A gearmotor turns the autosampler's injection valve through a crank and a slotted lever. Design the crank.

Distances run forward from the gearmotor's flange. The 8 mm shaft ends at 22 mm and has a flat from 6 mm on, 3 mm off the axis. A hardened 4 mm pin, 20 mm long, must circle at 12.7 mm from the axis, 90° from the flat. Its front end drives the lever between 24 and 27 mm; its rear end presses two switches between 6 and 9.5 mm. The chassis floor is 23 mm below the axis.

The crank swings 180° in 0.15 s. At the motor's peak it carries 1.7 N m, and the lever pushes the pin sideways with up to 177 N. The place is dry. One per instrument, 2,000 a year.

A round disc is the simplest crank: it turns quickly from bar, and a few holes finish it on the mill. Aluminium keeps it light for a half turn in 0.15 s.

It is 8 mm wide and sits from 13 to 21 mm, so the pin stands out 6 mm to each side and reaches both lever and switches. A diameter of 33 mm leaves 1.8 mm of metal outside the pin's hole and 6.5 mm to the floor.

The pin is a press fit. With 177 N acting 4.5 mm in front of the disc, the hole's edge sees about 41 MPa, well within 6061-T6.

The bore is reamed to 8.02 mm. An M4 set screw on the shaft's flat carries the torque: 1.7 N m on the 1.25 mm radius of its flat tip is 1.36 kN, and about 7 mm of thread bears that at 32 MPa. A 4.5 mm counterbore lets the screw sit below the rim.

CAD program (build123d, mm):

```python
"""Valve crank. z = 0 is its rear face, 13 mm in front of the gearmotor's flange, and z runs forward; the shaft's flat lies toward +x."""

import math
from build123d import *

CRANK_DROP = 22
VALVE_TURN = 60
CRANK_R = CRANK_DROP * math.tan(math.radians(VALVE_TURN / 2))
CRANK_Y = (-105, -97)
GEARMOTOR_SHAFT_D = 8
GEARMOTOR_FLAT = 3
WAYS = {s + a: Vector(*(float(s + "1") * (a == b) for b in "XYZ")) for s in "+-" for a in "XYZ"}
INCH_10_32 = 4.83
CONES = {"cone": 90, "seal": 60, "taper": 40}  # included angles in degrees; this part has no such holes
SLOPES = {kind: 1 / math.tan(math.radians(angle / 2)) for kind, angle in CONES.items()}
PITCH = {2: 0.4, 3: 0.5, 4: 0.7, INCH_10_32: 0.794, 6: 1, 8: 1}
DRILL_POINT, LEAD_IN = 140, 0.3
PRESS = 0.04
SLIDING = 0.02


def point(axis, level, u, v):
    return {"X": (level, u, v), "Y": (u, level, v), "Z": (u, v, level)}[axis]


def corners(outline):
    """Each corner with its radius, the directions in and out, and the angle that it turns to the left."""
    spots = [Vector(*c[:2]) for c in outline]
    for k, c in enumerate(outline):
        a, b = (spots[k] - spots[k - 1]).normalized(), (spots[(k + 1) % len(spots)] - spots[k]).normalized()
        yield spots[k], c[2] if len(c) > 2 else 0, a, b, math.atan2(a.cross(b).Z, a.dot(b))


def face(axis, level, outline):
    at, runs = lambda p: point(axis, level, p.X, p.Y), []
    for p, r, a, b, turn in corners(outline):
        reach = r * math.tan(abs(turn) / 2)
        runs.append((p - a * reach, p + (b - a).normalized() * r * (1 / math.cos(turn / 2) - 1) if r else None, p + b * reach))
    edges = []
    for (start, middle, end), (onward, _, _) in zip(runs, runs[1:] + runs[:1]):
        if middle is not None:
            edges.append(Edge.make_three_point_arc(at(start), at(middle), at(end)))
        if (onward - end).length > 1e-6:
            edges.append(Edge.make_line(at(end), at(onward)))
    return Face(Wire(edges))


def turned(profile, inner=None):
    """A profile of (radius, z), from the lower end to the upper, revolved about Z."""
    closed = profile + (inner[::-1] if inner else [(0, profile[-1][1]), (0, profile[0][1])])
    revolve(face("Y", 0, closed), Axis.Z)


def holes(kind, d, axis, start, end, *spots, through=False, cored=False):
    """Rows of a hole table. kind: drill, tap, ream, seat (bored, flat floor), sink (flat floor), or one of the cones."""
    return [dict(kind=kind, d=d, way="+-"[end < start] + axis, at=point(axis, start, *s), depth=abs(end - start), through=through, cored=cored) for s in spots or [(0, 0)]]


def pilot(h):
    """Diameter and full depth of the drill that goes ahead of a tap or a reamer."""
    if h["kind"] == "tap":
        return round((h["d"] - PITCH[h["d"]]) * 20) / 20, h["depth"] + 2 * PITCH[h["d"]]
    return (h["d"] - 0.2, h["depth"] + 0.6) if h["kind"] == "ream" else (h["d"], h["depth"])


def machined(table):
    """Cuts the holes of a table."""
    tools = []
    for h in table:
        at, way, d, kind = Vector(h["at"]), WAYS[h["way"]], h["d"], h["kind"]
        profile = [(d / 2 + LEAD_IN, 0), (d / 2, LEAD_IN)] if kind in ("ream", "seat") else [(d / 2, 0)]
        profile += [(d / 2 - h["depth"] / SLOPES.get(kind, math.inf), h["depth"])]
        core, deep = pilot(h)
        if kind in ("drill", "tap", "ream") and not h["through"]:
            profile += [(core / 2, h["depth"]), (core / 2, deep)] * (kind != "drill") + [(0, deep + core / 2 / math.tan(math.radians(DRILL_POINT / 2)))]
        else:
            profile += [(0, h["depth"])]
        tools.append(Solid.revolve(face("Y", 0, [(0, 0)] + profile), 360, Axis.Z).moved(Plane(at, z_dir=way).location))
    add(tools, mode=Mode.SUBTRACT)


CRANK_W = CRANK_Y[1] - CRANK_Y[0]
CRANK_PROFILE = [(16, 0), (16.5, 0.5), (16.5, CRANK_W - 0.5), (16, CRANK_W)]
CRANK_BORE = holes("ream", GEARMOTOR_SHAFT_D + SLIDING, "Z", CRANK_W, 0, through=True)
CRANK_HOLES = holes("ream", 4 - PRESS / 2, "Z", CRANK_W, 0, (0, -CRANK_R), through=True) + holes("drill", 4.5, "X", 16.5, 12, (0, CRANK_W / 2)) + holes("tap", 4, "X", 12, GEARMOTOR_FLAT, (0, CRANK_W / 2), through=True)

with BuildPart() as crank:
    turned(CRANK_PROFILE)
    machined(CRANK_BORE + CRANK_HOLES)

result = crank.part
```
